Main part of a revolving dart magazine. Distances run back from its front joint (0).

- Twelve foam darts, 12.7 mm across, on a 33.5 mm radius round a 5 mm axle.
- Front piece at 0: chamber holes of 13.9 mm, and two pins of about 2.8 mm, 12 mm from the axis in line with two opposite chambers, and 12.5 mm long.
- Back plate at 56 mm: three pegs, 4.3 mm across and 4 mm long, on a 27.3 mm radius midway between chambers; and in each chamber a hollow stem, 28 mm long, over which the dart is pushed and through which the air comes.
- A finger passes underneath, 43 to 48 mm from the axis and about 12 mm back. It turns the drum by 30° a shot, counter-clockwise seen from behind. At rest the faces it pushes must lie 8° clockwise of the chambers' centres.
- In the finger's plane, the turret's shell stands 49 mm from the axis and the launcher's rack 49.6 mm. A gear turns 48 mm from the axis, but only from 16.3 to 30.7 mm back.
- The player must see which chambers are loaded.
- 50,000 a year.

Neighbouring chambers are 2 × 33.5 × sin 15° = 17.3 mm apart, which leaves room for twelve tubes with walls of 1.15 to 1.35 mm, joined by a narrow web. A solid drum would be heavy and slow to cool. I mould it in ABS, which also glues well at both ends.

The mould parts at the fins, and the tubes narrow from there both ways. Each chamber is formed by one core pin. It tapers from 13.9 mm at the front to 12.9 mm at the rear, so the dart is loose on its way out and centred at its tail.

Twelve fins, 1.6 mm thick, stand at 11 mm and reach 47.8 mm radius. They overlap the finger by 4.8 mm and clear the shell by 1.2 mm. The gear lies 3.7 mm behind them. Each has a straight face for the push and a sloping back.

A 1.6 mm disc in the same plane joins the tubes to the hub and takes the front pins. Slots along the rear of the tubes show the darts and widen toward the back. They needn't seal, since the air enters each dart through its stem.

CAD program (CadQuery, mm):

```python
"""Drum body. z runs back along the axle; the front joint lies at z = 12.5."""

import math
import cadquery as cq

PIN_DRAFT = 0.6
CHAMBERS = 12
DRUM_PITCH_R = 33.5
TUBE_R = 8.2
CHAMBER_R = 6.95
FIN_R = 47.8
DRUM_JOINT = 12.5
FIN_Y = 23.5
SLOT_Y = 37
DRUM_BACK = 68.5
DRUM_AXLE_D = 5
DRUM_HUB_D = 9
FIN_EDGE = 8


def tan(degrees):
    return math.tan(math.radians(degrees))


def polar(r, degrees):
    return r * math.cos(math.radians(degrees)), r * math.sin(math.radians(degrees))


def post(d, z0, z1, at=(0, 0), draft=PIN_DRAFT):
    """A round of diameter d at z0 that narrows toward z1."""
    height = abs(z1 - z0)
    cone = cq.Solid.makeCone(d / 2, d / 2 - height * tan(draft), height, cq.Vector(*at, z0), cq.Vector(0, 0, z1 - z0))
    return cq.Workplane(obj=cone)


def turned(profile):
    """A profile (r, z) revolved about z."""
    return cq.Workplane("XZ").polyline(profile).close().revolve(360, (0, 0, 0), (0, 1, 0))


def bore(d, z0, z1, at=(0, 0), lead=0.3, draft=0):
    """A hole from its mouth at z0, with a lead-in."""
    way = math.copysign(lead, z1 - z0)
    profile = [(0, z0), (d / 2 + lead, z0), (d / 2, z0 + way), (d / 2 - abs(z1 - z0) * tan(draft), z1), (0, z1)]
    return turned(profile).translate((*at, 0))


def around(part):
    """One copy of the part for each chamber."""
    shape = part.val()
    return cq.Workplane("XY").polarArray(0, 0, 360, CHAMBERS).eachpoint(lambda loc: shape.moved(loc), True)


def chamber_bore():
    """One core pin forms a chamber's whole length."""
    return post(2 * CHAMBER_R, DRUM_JOINT, DRUM_BACK, (DRUM_PITCH_R, 0), 0.5)


def drum_tubes(z0, z1):
    """Twelve tubes and the web between them, narrowing from z0."""
    web = post(2 * DRUM_PITCH_R + 3, z0, z1, draft=0.5).cut(post(2 * DRUM_PITCH_R - 4, z0, z1, draft=-0.5))
    return web.union(around(post(2 * TUBE_R, z0, z1, (DRUM_PITCH_R, 0), 0.5)))


def drum_fin():
    """A ratchet tooth: the finger pushes its straight edge."""
    root, tip = polar(DRUM_PITCH_R + 5, -FIN_EDGE), polar(FIN_R, -FIN_EDGE)
    return (
        cq.Workplane("XY", origin=(0, 0, FIN_Y))
        .moveTo(*tip)
        .threePointArc(polar(FIN_R - 1.6, 2), polar(FIN_R - 7.5, 10.5))
        .lineTo(DRUM_PITCH_R + 3, 4)
        .lineTo(*root)
        .close()
        .extrude(1.6)
    )


def chamber_slot():
    """Shows the dart, and flares toward the rear."""
    return (
        cq.Workplane("YZ", origin=(DRUM_PITCH_R + 2.2, 0, 0))
        .moveTo(2.7, DRUM_BACK - 7)
        .threePointArc((3.6, DRUM_BACK - 2.6), (6, DRUM_BACK))
        .lineTo(-6, DRUM_BACK)
        .threePointArc((-3.6, DRUM_BACK - 2.6), (-2.7, DRUM_BACK - 7))
        .lineTo(-2.2, SLOT_Y)
        .lineTo(2.2, SLOT_Y)
        .close()
        .extrude(8)
    )


drum = (
    drum_tubes(FIN_Y, DRUM_JOINT)
    .union(drum_tubes(FIN_Y, DRUM_BACK))
    .union(cq.Workplane("XY", origin=(0, 0, FIN_Y)).circle(DRUM_PITCH_R).extrude(1.6))
    .union(post(DRUM_HUB_D, FIN_Y, FIN_Y + 8))
    .union(around(drum_fin()))
    .cut(around(chamber_bore()))
    .cut(around(chamber_slot()))
    .cut(bore(DRUM_AXLE_D + 0.45, FIN_Y, FIN_Y + 8, draft=PIN_DRAFT))
)
for way in (1, -1):
    drum = drum.cut(bore(2.86, FIN_Y, FIN_Y + 1.6, (way * 12, 0)))

result = drum
```
